The loudspeaker of a robot head hangs below and ahead of the plate that carries the eyes, and this part bridges the step. Distances are ahead of and below the head's tilt axis.

The plate's underside is 16 mm below and its front edge 104 mm ahead; it has two M3 threads, 24 mm apart, 93 mm ahead. The loudspeaker's bracket needs a flat seat facing down, 34 mm below, with two M3 through screws 30 mm apart, 117.5 mm ahead. Gearboxes on the same underside leave a gap 60.5 mm wide at 88 mm ahead, widening forward. Loudspeaker and bracket weigh 0.2 kg, centred about 122 mm ahead and 72 mm below. The head tilts 30° up and down from level. One a year.

The two seats are parallel, 18 mm apart in height, which is a step of 16 mm for a 2 mm sheet, and 24.5 mm apart fore and aft. One strip with two opposite bends joins them without a joint.

The load is small. It is greatest with the head tilted up 30°, as the weight hangs 29 mm ahead of the rear screws and 55 mm below the sheet: the lever is then 29 × cos 30° + 55 × sin 30° = 53 mm. There 0.2 kg gives 104 N·mm, or 2.9 MPa in a section of 60 × 2 mm less its two screw holes. The width is there to keep the loudspeaker from rocking sideways, so I use nearly all of the gap. That leaves about 0.3 mm to each gearbox, measured sideways at the rear corners, and half that square to its sloping side. This must be checked when fitting.

The sheet is 5052-H32, which takes a 2 mm inside radius at this thickness. The sloping middle leaves both ends flat around their screw heads. Four 3.4 mm holes are cut by the same laser that cuts the outline.

CAD program (CadQuery, mm):

```python
"""Speaker hanger."""

import math

import cadquery as cq

BOTH = (-1, 1)

CLEAR = {2: 2.4, 3: 3.4, 4: 4.5, 5: 5.5}
PLATE = 6  # thickness of the plate that carries the eyes
PLATFORM_Z = -10
PLATFORM_UNDER = PLATFORM_Z - PLATE
HANGER_T = 2
HANGER_W = 60
HANGER_FOOT = -34
BEND_R = 2
HANGER_PATH = [(88, PLATFORM_UNDER - HANGER_T / 2), (101, PLATFORM_UNDER - HANGER_T / 2), (110, HANGER_FOOT + HANGER_T / 2), (124, HANGER_FOOT + HANGER_T / 2)]
HANGER_SCREWS = [(93, s * 12) for s in BOTH]
BRACKET_SCREWS = [(117.5, s * 15) for s in BOTH]


def bent(path, thickness, radius, width):
    """A bent strip with level ends and a sloping middle, falling towards +x."""
    start, upper, lower, end = path
    half = thickness / 2
    angle = math.atan2(upper[1] - lower[1], lower[0] - upper[0])
    miter = half * math.tan(angle / 2)

    top = [
        (start[0], start[1] + half),
        (upper[0] + miter, upper[1] + half),
        (lower[0] + miter, lower[1] + half),
        (end[0], end[1] + half),
    ]
    bottom = [
        (start[0], start[1] - half),
        (upper[0] - miter, upper[1] - half),
        (lower[0] - miter, lower[1] - half),
        (end[0], end[1] - half),
    ]

    def corners(a, b):
        return cq.selectors.NearestToPointSelector((a[0], 0, a[1])) + cq.selectors.NearestToPointSelector((b[0], 0, b[1]))

    return (
        cq.Workplane("XZ")
        .polyline(top + bottom[::-1])
        .close()
        .extrude(width / 2, both=True)
        .edges(corners(bottom[1], top[2]))
        .fillet(radius)
        .edges(corners(top[1], bottom[2]))
        .fillet(radius + thickness)
    )


hanger = (
    bent(HANGER_PATH, HANGER_T, BEND_R, HANGER_W)
    .copyWorkplane(cq.Workplane("XY", origin=(0, 0, PLATFORM_UNDER)))
    .pushPoints(HANGER_SCREWS + BRACKET_SCREWS)
    .hole(CLEAR[3])
)

result = hanger
```
